A cabinet hinge needs a spring that presses on a cam and so pulls the door shut. Quantity: 2,000,000 a year.

Datum: the axis of the 4 mm rivet that it sits on; x back along the arm, z up.
- Room on the rivet: 10.8 mm wide, 3.8 mm radius.
- Reaction: the underside of the arm's roof, at z = 5, back to x = 10.
- Cam: 6 mm wide and central, an arc of 7.4 mm radius about (9.1, −6.75). The spring touches it at 106 degrees round that centre and pushes toward it.

It should press with about 100 N there. Near closure the cam falls away, and the spring must follow by 11 degrees about the rivet and still press. It is wound up as the cam is pressed in at assembly. Aim for 40,000 door cycles, greased.

A double torsion spring pushes evenly on a central cam: two coils of opposite hand, two legs side by side under the roof, and a loop between the coils. The loop's straight part is 6.05 mm long, so it covers the cam's full width. The whole spring is 10.55 mm wide.

It is 1.4 mm spring steel wire at 5.9 mm mean diameter, with 2.57 turns a side: 206,000 × 1.4⁴ / (64 × 5.9 × 2.57) = 815 N mm per radian, or 14 per degree. Fitting winds it 29 degrees, about 2 of them lost in play. Two coils on a lever of 6.9 mm then give 110 N, less what the legs yield. After the 11 degree drop, 16 degrees of winding are left.

The load winds the coils tighter, and the bore shrinks from 4.7 mm as bent to 4.5, still free on the rivet. Bending stress is about 1,400 MPa, so the wire must be a strong drawn grade and its life has to be tested. It is bent on a wire former and phosphated. The program draws it fitted, so the former must leave the loop 29 degrees lower about the rivet, with 2.49 turns a side at 6.1 mm mean diameter. Bent as drawn, it would not press on the cam.

CAD program (CadQuery, mm):

```python
"""Spring, drawn as fitted, with its loop on the cam. As bent, the loop stands 29 degrees lower about the rivet."""

from math import asin, atan2, cos, degrees, radians, sin
import cadquery as cq


def polar(length, angle):
    return cq.Vector(length * cos(radians(angle)), length * sin(radians(angle)))


def turned(point, angle):
    c, s = cos(radians(angle)), sin(radians(angle))
    return cq.Vector(point.x * c - point.y * s, point.x * s + point.y * c)


FRONT_RIVET = cq.Vector(22.9, 18.2)
REAR_RIVET = cq.Vector(30.5, 9.8)
ARM_T = 1.2
ARM_TILT = 11.3
NOSE_Z = 6.2
ARM_HOLES = [cq.Vector(0, 0), turned(REAR_RIVET - FRONT_RIVET, ARM_TILT)]
CAM_R = 7.4
WIRE_D, COIL_R, COIL_PITCH, TURNS, LOOP_R, LEG_X, LEG_Y = 1.4, 2.95, 1.45, 2.5, 1.55, 9.5, 0.85
LOOP_SEAT = 106
BITE = 0.1  # the loop presses on the cam, drawn as a slight overlap
LEG_TIP = cq.Vector(LEG_X, NOSE_Z - ARM_T - WIRE_D / 2)
LOOP_TIP = ARM_HOLES[1] + polar(CAM_R + WIRE_D / 2 - BITE, LOOP_SEAT)
LEG_ANGLE = degrees(atan2(LEG_TIP.y, LEG_TIP.x) - asin(COIL_R / LEG_TIP.Length))
LOOP_ANGLE = degrees(atan2(LOOP_TIP.y, LOOP_TIP.x) + asin(COIL_R / LOOP_TIP.Length))
COIL_ANGLE = TURNS * 360 + LOOP_ANGLE - LEG_ANGLE
LOOP_Y = LEG_Y + COIL_PITCH * COIL_ANGLE / 360


def at(point, y):
    return cq.Vector(point.x, y, point.y)


start, end = polar(COIL_R, LEG_ANGLE + 90), polar(COIL_R, LOOP_ANGLE - 90)

leg = cq.Edge.makeLine(at(LEG_TIP, LEG_Y), at(start, LEG_Y))
coil_plane = cq.Plane((0, LEG_Y, 0), at(start, 0), (0, 1, 0))
coil = (
    cq.Wire.makeHelix(COIL_PITCH, LOOP_Y - LEG_Y, COIL_R, lefthand=True)
    .moved(cq.Location(coil_plane))
    .Edges()[0]
)

# the loop lies in the plane of its two sides, x out from the coil and y along the coil's axis
loop_dir = at(LOOP_TIP - end, 0)
loop_length = loop_dir.Length
loop = (
    cq.Workplane(cq.Plane(at(end, 0), loop_dir, loop_dir.cross(cq.Vector(0, 1, 0))))
    .moveTo(0, LOOP_Y)
    .lineTo(loop_length - LOOP_R, LOOP_Y)
    .tangentArcPoint((LOOP_R, -LOOP_R))
    .lineTo(loop_length, LOOP_R - LOOP_Y)
    .tangentArcPoint((-LOOP_R, -LOOP_R))
    .lineTo(0, -LOOP_Y)
    .wire()
    .val()
)

path = cq.Wire.assembleEdges(
    [leg, coil, *loop.Edges(), coil.mirror("XZ"), leg.mirror("XZ")]
)

result = (
    cq.Workplane(cq.Plane(at(LEG_TIP, LEG_Y), (0, 1, 0), at(polar(1, LEG_ANGLE), 0)))
    .circle(WIRE_D / 2)
    .sweep(path, isFrenet=True, transition="transformed")
)
```
